- 40 a year, for the left side of a robot's torso.
- Holds the thin chest and back shells in line along their left seam, and takes the back shell's screws.
- Datum: body axis at the floor; x to the robot's left, y to its back, z up.
- Mounting panel: front face at y -24, M4 threads at x 87, z 576 and 731. It ends at x 95, and screw tips stand 2 proud of it at x 87, z 625 and 705.
- Shells: 3 mm thick, doubly curved, meeting at y 0 with a 0.5 gap. Their skin is given as a surface. On top they have a 78 mm hole about the axis, for the neck; below they end at z 470.5, over the hip's top at z 467.
- Back shell: two M4 screws, square to the skin, at z 540 and 778. They lie where a line from the axis, 1.5 across to 1 back, leaves the skin.
- Chest shell: M4 screws come from behind at x 101, z 562 and x 122, z 750, into blocks whose rear faces are at y -29.
- A 28 mm shoulder shaft crosses the seam at y 0, z 822. Its bearing housing reaches up to z 855 at x 98 to 104, and the arm's 116 mm ball stands 3 mm off the skin.
- Chest frame: flat top at z 854, out to x 98.
- Load: a 100 N shove on the shells. The back comes off for service.

The rib has to fit a doubly curved skin and a flat panel, with screws in three directions. Printed PA12 does that in one piece, without a tool. It's hidden, so it stays as blasted.

A flat 5 mm web lies on the panel, with two lugs for its screws. Its front face at y -29 is also the seat for the chest's blocks, so that joint is clamped straight through the web.

Three bars run from the web to a flange behind the seam. The flange laps 8 mm under each shell, 0.2 clear of it, to keep either edge from sinking in. At the shoulder it steps forward round the shaft.

The flange is 7 mm thick from its foot to the top bar, for the shove. Between the bottom and middle bars it runs free for 164 mm, and the shells' thin edges can't be counted on there. 100 N in the middle gives 100 x 164 / 8 = 2050 N mm, which would be about 123 MPa in a strip of 16 x 2.5; printed PA12 breaks at about 48. At 7 mm it's 16 MPa there, and 38 MPa with the 100 N on its lower end, 49 mm below the bottom bar.

Past the top bar it's 2.5 mm thick, and hangs on a strip of 8 x 2.5 in front of the shaft. Alone, that would let 100 N near the neck push it 8 mm down, onto the chest frame. So it has a block under its flat top, from x 45 to 109 and down to z 855.5, which lands on the bearing housing after 0.5 mm and on the frame after 1.5. At the side there, the arm's ball keeps a shove off.

Two 12 mm arms reach back from the top and bottom bars to the back shell's screws. They end in 11 mm bosses, holed for M4 heat-set inserts, because threads in plain nylon would wear with each service.

The model, in CadQuery:

```python
"""Chest rib A."""

import math
import cadquery as cq

CLEAR = 4.5  # clearance holes
WALL = 3
DRAFT = math.tan(math.radians(3))  # of the vacuum-formed shells
BOND = 0.2  # gap between the flange and the shells
LAP, LAP_T = 8, 2.5  # how far a rib's flange runs under each shell at a seam, and its thickness
INSERT_D, INSERT_L = 5, 8  # M4 heat-set inserts
BRIDGE_H = 30
BRIDGE_Z = 418
BRIDGE_TOP = BRIDGE_Z + BRIDGE_H
SLAB_T = 8
FOOT_Z = BRIDGE_TOP + SLAB_T
SPINE = 40
SPINE_Z = FOOT_Z + SLAB_T
CHEST_TOP = 854
PANEL_T = 4
RIB_T, RIB_X, RIB_FIXINGS = 5, (80, 92, 108), [(87, 576), (87, 731)]  # lugs, inner and outer edge
RIB_BARS, RIB_BAR_Y, RIB_ARM_D, RIB_PLAY = (540, 720, 778), 12, 12, 0.1
RIB_FLANGE_T, RIB_STOP, RIB_STOP_GAP = 7, (45, 109), 1.5  # the flange's thickness up to the top bar; the block under its flat top, along x, and its gap over the chest frame
FLANK_Z, FLANK_LEAN = RIB_BARS[::2], 1.5  # the screws in the back stand on the quarters, where a driver passes behind the arms
LUG_SCREWS = [(101, 562), (122, 750)]
SHAFT_STICK = 4
SHAFT_D = 28
SHOULDER_Z = 822
NECK_Z = CHEST_TOP - SHAFT_STICK
COLLAR_D = 76
TORSO_ROWS = [(432, 141, -312, 163, 2.2, 2.75), (467, 135, -292, 150, 2.2, 2.75), (495, 129, -264, 138, 2.2, 2.75), (525, 123, -210, 126, 2.3, 2.85), (565, 119, -170, 118, 2.4, 2.95), (620, 122, -156, 116, 2.55, 3.05),
              (680, 131, -150, 120, 2.65, 3.15), (718, 139, -162, 126, 2.9, 3.15), (748, 143, -196, 126, 3.4, 3.15), (785, 144, -210, 126, 3.8, 3.15), (868, 143, -204, 125, 3.8, 3.15)]
TORSO_END = 34
NECK_HOLE, SHOULDER_HOLE = COLLAR_D + 2, SHAFT_D + 6
HIP_TOP = SPINE_Z + WALL


def rod(start, way, d, length):
    return cq.Solid.makeCylinder(d / 2, length, cq.Vector(start), cq.Vector(way))


def block(x0, x1, y0, y1, z0, z1):
    return cq.Workplane(origin=(x0, y0, z0)).box(x1 - x0, y1 - y0, z1 - z0, centered=False)


def half_outline(row, side):
    """Points at even steps round the front (-1) or back (1) half of a row. For the draft its flanks draw in from the seam, and the rows of an end tip."""
    z, half, front, back, n_front, n_back, tip = row
    reach, power = (back, n_back) if side > 0 else (front, n_front)
    turns = [k * math.pi / 400 for k in range(401)]
    fine = [cq.Vector(half * math.copysign(abs(math.cos(t)) ** (2 / power), math.cos(t)), reach * (abs(math.sin(t)) ** (2 / power) if 0 < k < 400 else 0), 0) for k, t in enumerate(turns)]
    run = [0]
    for a, b in zip(fine, fine[1:]):
        run.append(run[-1] + (b - a).Length)
    points = [fine[0]]
    for k in range(1, 14):
        s = run[-1] * k / 14
        i = sum(r <= s for r in run) - 1
        points.append(fine[i] + (fine[i + 1] - fine[i]) * ((s - run[i]) / (run[i + 1] - run[i])))
    points.append(fine[-1])
    return [cq.Vector(p.x * (1 - DRAFT * abs(p.y) / half), p.y, z - tip * DRAFT * abs(p.y)) for p in points]


def closing_rows(row, depth):
    """Rows that close the top over depth, flat with a round edge."""
    z, half, front, back, *fullness = row
    out = []
    for f in (1, 0.99, 0.97, 0.93, 0.87, 0.8, 0.7, 0.6, 0.5, 0.4, 0.3, 0.2, 0.12):
        edge = depth * (1 - f)
        out.append((z - depth * (1 - math.sqrt(1 - f * f)), half - edge, front + edge, back - edge, *fullness))
    return out


def even(rows, count=36):
    """Rows at even steps, on curves that pass through the given ones and never overshoot them."""
    steps = [math.hypot(b[0] - a[0], max(abs(v - u) for u, v in zip(a[1:4], b[1:4]))) for a, b in zip(rows, rows[1:])]
    rates = [[(v - u) / h for u, v in zip(a, b)] for a, b, h in zip(rows, rows[1:], steps)]
    slopes = [rates[0], *([2 * p * q / (p + q) if p * q > 0 else 0 for p, q in zip(a, b)] for a, b in zip(rates, rates[1:])), rates[-1]]
    out = []
    for i in range(count):
        s, k = i * sum(steps) / (count - 1), 0
        while k < len(steps) - 1 and s > steps[k]:
            s, k = s - steps[k], k + 1
        t, h = s / steps[k], steps[k]
        out.append([(1 + 2 * t) * (1 - t) ** 2 * a + t * (1 - t) ** 2 * h * p + t * t * (3 - 2 * t) * b + t * t * (t - 1) * h * q for a, b, p, q in zip(rows[k], rows[k + 1], slopes[k], slopes[k + 1])])
    return out


def sculpted(side, wall=0):
    """The front (-1) or back (1) half of the torso; with wall, the body so far inside it, which runs 1 past the seam."""
    rows = [(*row, (k == len(TORSO_ROWS) - 1) - (k == 0)) for k, row in enumerate(TORSO_ROWS)]
    rows = even(rows[:-1] + closing_rows(rows[-1], TORSO_END))
    net, wires = [half_outline(row, side) for row in rows], []
    for i, ((z, *_, tip), points) in enumerate(zip(rows, net)):
        ways = [cq.Vector(-DRAFT, s * side, -s * tip * DRAFT) for s in (1, -1)]
        along = [ways[0], *(b - a for a, b in zip(points, points[2:])), ways[1]]
        upward = [b - a for a, b in zip(net[max(i - 1, 0)], net[min(i + 1, len(net) - 1)])]
        points = [p - u.cross(v).normalized() * (side * wall) for p, u, v in zip(points, along, upward)]
        for k in (0, -1):
            points[k] = points[k] + ways[k] * ((-side * (wall > 0) - points[k].y) / ways[k].y)
        if i in (0, len(net) - 1):
            points = [cq.Vector(p.x, p.y, z - tip * (wall + DRAFT * side * p.y)) for p in points]
        tangents = [way * (points[2] - points[1]).Length for way in ways]
        curve = cq.Edge.makeSpline(points, tangents, parameters=[float(k) for k in range(len(points))], scale=False)
        wires.append(cq.Wire.assembleEdges([curve, cq.Edge.makeLine(points[-1], points[0])]))
    return cq.Solid.makeLoft(wires)


def on_skin(skin, start, way):
    """The point on a half of the torso where a line from inside leaves it, and the normal there, outward."""
    start, way = cq.Vector(start), cq.Vector(way)
    inside = cq.Edge.makeLine(start, start + way * 400).intersect(skin)
    at = max((v.Center() for v in inside.Vertices()), key=lambda p: p.dot(way))
    normal = max(skin.Faces(), key=lambda f: f.Area()).normalAt(at)
    return at, normal if normal.dot(way) > 0 else -normal


def seam_flange(outline, more=0):
    """A strip inside the left seam of the torso, on which both shells lie; outline is its side view. With more, the layer that thickens it inward by so much."""
    reach = max(abs(y) for y, _ in outline)
    half = (
        cq.Workplane(obj=sculpted(1, WALL + (1 if more else BOND)))
        .intersect(block(1, 200, 0, reach + 1, 0, 1400))
        .cut(sculpted(1, WALL + BOND + LAP_T).moved(cq.Location((-more, 0, 0))))
    )
    return half.mirror("XZ", union=True).intersect(cq.Workplane("YZ").polyline(outline).close().extrude(200))


RIB_FACE = -SPINE / 2 - PANEL_T

# lies on the chest panel, and carries chest and back along the left seam
(lug, inner, outer), (low, high) = RIB_X, (z for _, z in RIB_FIXINGS)
chest, back = sculpted(-1), sculpted(1)
(x0, z0), (x1, z1), (x2, z2) = bars = [(round(on_skin(chest, (0, -RIB_BAR_Y, z), (1, 0, 0))[0].x) - 8, z) for z in RIB_BARS]
seats, room = [on_skin(back, (0, 0, z), (FLANK_LEAN, 1, 0)) for z in FLANK_Z], sculpted(1, WALL + RIB_PLAY)
web = [(lug, low - 12), (x0 - 12, z0 - 9), (x0, z0 - 9), (x0, z0 + 9), (outer, low), (outer, z1 - 40), (x1, z1 - 9), (x2, z2 + 9), (x2 - 14, z2 + 9), (outer, high + 10), (lug, high + 10), (lug, high - 10),
       (inner, high - 16), (inner, low + 16), (lug, low + 10)]
foot, gap = HIP_TOP + 2 * LAP, SHOULDER_HOLE / 2 + 1
flange = [(-LAP, foot), (LAP, foot), (LAP, SHOULDER_Z - gap), (-gap, SHOULDER_Z - gap), (-gap, SHOULDER_Z + gap), (LAP, SHOULDER_Z + gap), (LAP, NECK_Z + 30), (-LAP, NECK_Z + 30),
          (-LAP, SHOULDER_Z + gap + 16), (-gap - LAP, SHOULDER_Z + gap + 4), (-gap - LAP, SHOULDER_Z - gap - 4), (-LAP, SHOULDER_Z - gap - 16)]  # it passes in front of the shoulder's shaft

rib = cq.Workplane("XZ", origin=(0, RIB_FACE, 0)).polyline(web).close().extrude(RIB_T)
for x, z in bars:
    rib = rib.union(block(x - 11, x + 1, RIB_FACE - 1, RIB_BAR_Y + 8, z - 8, z + 8))  # they end inside the thick flange
rib = rib.union(seam_flange([(-LAP, foot), (LAP, foot), (LAP, z2 + 9), (-LAP, z2 + 9)], RIB_FLANGE_T - LAP_T))
rib = rib.union(seam_flange(flange).cut(rod((0, 0, CHEST_TOP - 10), (0, 0, 1), NECK_HOLE + 4, 40)))
rib = rib.union(block(*RIB_STOP, 1 - LAP, LAP - 1, CHEST_TOP + RIB_STOP_GAP, CHEST_TOP + 9))  # it ends inside the flange's flat top

for (x, z), (at, normal) in zip(bars[::2], seats):  # arms to the back's screws
    start = cq.Vector(x - 8, RIB_BAR_Y + 4, z)
    way = at - normal * (WALL + 8) - start
    rib = rib.union(rod(start, way, RIB_ARM_D, way.Length))

# a boss under each screw of the back, shaped to the room in that shell
for at, normal in seats:
    boss = cq.Workplane(obj=rod(at - normal * (WALL + 11), normal, 11, WALL + 11)).intersect(room)
    rib = rib.union(boss)
for at, normal in seats:
    depth = WALL + INSERT_L + 3
    rib = rib.cut(rod(at - normal * depth, normal, INSERT_D, depth))

rib = rib.cut(cq.Workplane("XZ").pushPoints(RIB_FIXINGS + LUG_SCREWS).circle(CLEAR / 2).extrude(40))

result = rib
```
